We need the rigid body of a driven wheel for an outdoor robot, 400 a year at two per robot. Measure outboard from the shoulder on which the hub rests, in mm.

- Axle: 17 diameter, ending at 25, with a round-ended 5 × 5 key 20 long centred at 13 that stands 2 proud. An M8 screw with a 23 washer clamps the hub, so the hub must end just beyond the axle, at 26.
- A fixed bearing boss of 46 diameter reaches out to -6. The plate behind it ends at -20.
- Tyre: solid rubber, bore 208, outside 240, 60 wide, centred at 14, bonded on.
- A snap-in cap of 40 diameter and 11 depth covers the screw. The barbs near its inner end stand 0.3 proud.
- Load: 660 N at the tread with shocks, 154 N sideways there, and 24 N m peak.
- Rain, grit and road salt.

Turned from solid, each wheel would start as 5.5 kg of bar. At 400 a year a sand pattern pays and a die does not, so it is cast in A356, heat-treated to T6, then turned and broached.

Five spokes join hub and rim. They are cored from behind and keep a 9 mm front skin and side walls of at least 4.4 mm, so the spokes hold no thick lump that would shrink. Hub and rim do: before turning, the hub is solid, 74 mm across and 37 mm thick, and the rim is 16 mm thick. The foundry must set feeders on both, or they may be porous inside. The windows have 1.5° of draft and the cores 1.2°.

A recess 52 mm across clears the fixed boss by 3 mm all round and 6 mm at its end. The hub seat is 26 mm long. In front of it lies the 40 mm recess for the cap, with a groove 0.5 mm deep for the barbs.

Two grooves in the rim, 21 mm wide and 10 mm deep, form air chambers under the tyre and leave at least 5.5 mm of metal below.

At 24 N m the key presses the hub with 24,000 / 8.5 / (15 × 2) = 94 MPa. That is high for a casting: sand-cast A356 yields at about 85 MPa as cast, and at 165 MPa or more after T6. So the wheel must not be used without T6, and the keyway is still to be proved in a torque test.

CAD program (FreeCAD, mm):

```python
"""Wheel. z runs outboard from its back face; the shoulder from which the brief measures lies at z = 16."""

import math
import FreeCAD as App
import Part
from FreeCAD import Vector

AXLE_D = 17
KEY_W = 5
KEY_HUB = 2.3
RIM_D = 208
WHEEL_W = 60
SPOKES, WINDOW_ANGLE, WINDOW_R, HUB_R, SPOKE_FACE, SPOKE_R = 5, 38, 87, 37, 53, 3
WHEEL_PARTING = SPOKE_FACE - SPOKE_R
CAST_WALL, CAST_R, CAST_DRAFT, CORE_DEPTH = 5, 3, 1.5, 44
RIM_GROOVES, RIM_GROOVE_W, RIM_GROOVE_DEPTH = (6, 33), 21, 10  # air chambers under the tyre
HUB_BACK_D, HUB_BACK, HUB_FRONT, HUB_CAP_D = 52, 16, 42, 40
SNAP_LIFT = 0.2
SNAP_W = 2
SNAP_DEPTH = 0.5
LEAD_IN = 0.5


def seat(d, depth, z):
    """A bore for a bearing, seal or spigot, with its lead-in."""
    bore = Part.makeCylinder(d / 2, depth, Vector(0, 0, z))
    mouth = Part.makeCone(d / 2 + LEAD_IN, d / 2, LEAD_IN, Vector(0, 0, z))
    return bore.fuse(mouth)


def keyway(bore, z0, z1):
    """The keyway of a hub, toward +x."""
    return Part.makeBox(bore / 2 + KEY_HUB, KEY_W, z1 - z0, Vector(0, -KEY_W / 2, z0))


def sector(inner, outer, angle, inset, r, z):
    """A piece of a ring about +x with round corners; its flanks stand in by inset."""
    a = math.radians(angle / 2)
    normal = a + math.pi / 2
    corners = []
    for radius, side in ((outer - inset - r, 0), (inner + inset + r, math.pi)):
        turn = a - math.asin((inset + r) / radius)
        centre = Vector(radius * math.cos(turn), radius * math.sin(turn), z)
        start = turn + side
        corners.append([centre + Vector(r * math.cos(t), r * math.sin(t), 0) for t in (start, (start + normal) / 2, normal)])
    (o1, o2, o3), (i1, i2, i3) = corners
    (p1, p2, p3), (q1, q2, q3) = [[Vector(p.x, -p.y, p.z) for p in corner] for corner in corners]
    curves = [
        Part.Arc(p1, Vector(outer - inset, 0, z), o1),
        Part.Arc(o1, o2, o3),
        Part.LineSegment(o3, i3),
        Part.Arc(i3, i2, i1),
        Part.Arc(i1, Vector(inner + inset, 0, z), q1),
        Part.Arc(q1, q2, q3),
        Part.LineSegment(q3, p3),
        Part.Arc(p3, p2, p1),
    ]
    return Part.Wire([c.toShape() for c in curves])


def wheel_casting():
    """The wheel's cast shape. The spokes are cored from behind"""
    slope = math.tan(math.radians(CAST_DRAFT))
    r = RIM_D / 2
    casting = Part.makeCylinder(r, WHEEL_PARTING).fuse(Part.makeCylinder(WINDOW_R + CAST_WALL, SPOKE_FACE)).removeSplitter()

    low, pitch = -3, 360 / SPOKES
    window = Part.makeLoft([sector(HUB_R, WINDOW_R, WINDOW_ANGLE, slope * (z - SPOKE_FACE), CAST_R, z) for z in (low, SPOKE_FACE)], True, True)
    hollow = Part.makeLoft([sector(HUB_R - CAST_WALL, WINDOW_R + CAST_WALL + 2, pitch - WINDOW_ANGLE, CAST_WALL + slope * (SPOKE_FACE - CORE_DEPTH / 2 + 0.8 * z), CAST_R, z) for z in (low, CORE_DEPTH)], True, True)
    hollow = hollow.makeFillet(CAST_R - 0.5, [e for e in hollow.Edges if e.CenterOfMass.z > CORE_DEPTH - 0.01])
    for k in range(SPOKES):
        casting = casting.cut(window.rotated(Vector(0, 0, 0), Vector(0, 0, 1), (k + 0.5) * pitch))
        casting = casting.cut(hollow.rotated(Vector(0, 0, 0), Vector(0, 0, 1), k * pitch))

    # the windows' mouths, without the outer circle of the face
    mouths = [e for e in casting.Edges if e.CenterOfMass.z > SPOKE_FACE - 0.01 and e.Length < 2 * WINDOW_R]
    casting = casting.makeFillet(SPOKE_R, mouths)

    # the rim's lip
    height = WHEEL_W - WHEEL_PARTING
    base = Vector(0, 0, WHEEL_PARTING)
    lip = Part.makeCylinder(r, height, base).cut(Part.makeCone(WINDOW_R + 0.5, WINDOW_R + 2, height, base))
    edge = [e for e in lip.Edges if isinstance(e.Curve, Part.Circle) and abs(e.Curve.Radius - WINDOW_R - 2) < 0.01]
    lip = lip.makeFillet(1.5, edge)
    return casting.fuse(lip).removeSplitter()


def snap_groove(d, floor):
    return Part.makeCylinder(d / 2 + SNAP_DEPTH, SNAP_W, Vector(0, 0, floor + SNAP_LIFT))


wheel = wheel_casting()
r = RIM_D / 2
for z in RIM_GROOVES:
    ring = Part.makeCylinder(r + 1, RIM_GROOVE_W, Vector(0, 0, z))
    wheel = wheel.cut(ring.cut(Part.makeCylinder(r - RIM_GROOVE_DEPTH, RIM_GROOVE_W, Vector(0, 0, z))))
wheel = wheel.cut(Part.makeCylinder(HUB_BACK_D / 2, HUB_BACK))
wheel = wheel.cut(seat(AXLE_D, WHEEL_W, HUB_BACK))  # 17 H7
wheel = wheel.cut(Part.makeCylinder(HUB_CAP_D / 2, SPOKE_FACE - HUB_FRONT, Vector(0, 0, HUB_FRONT)))
wheel = wheel.cut(snap_groove(HUB_CAP_D, HUB_FRONT))
wheel = wheel.cut(keyway(AXLE_D, 0, WHEEL_W))

result = wheel.removeSplitter()
Part.show(result)
```
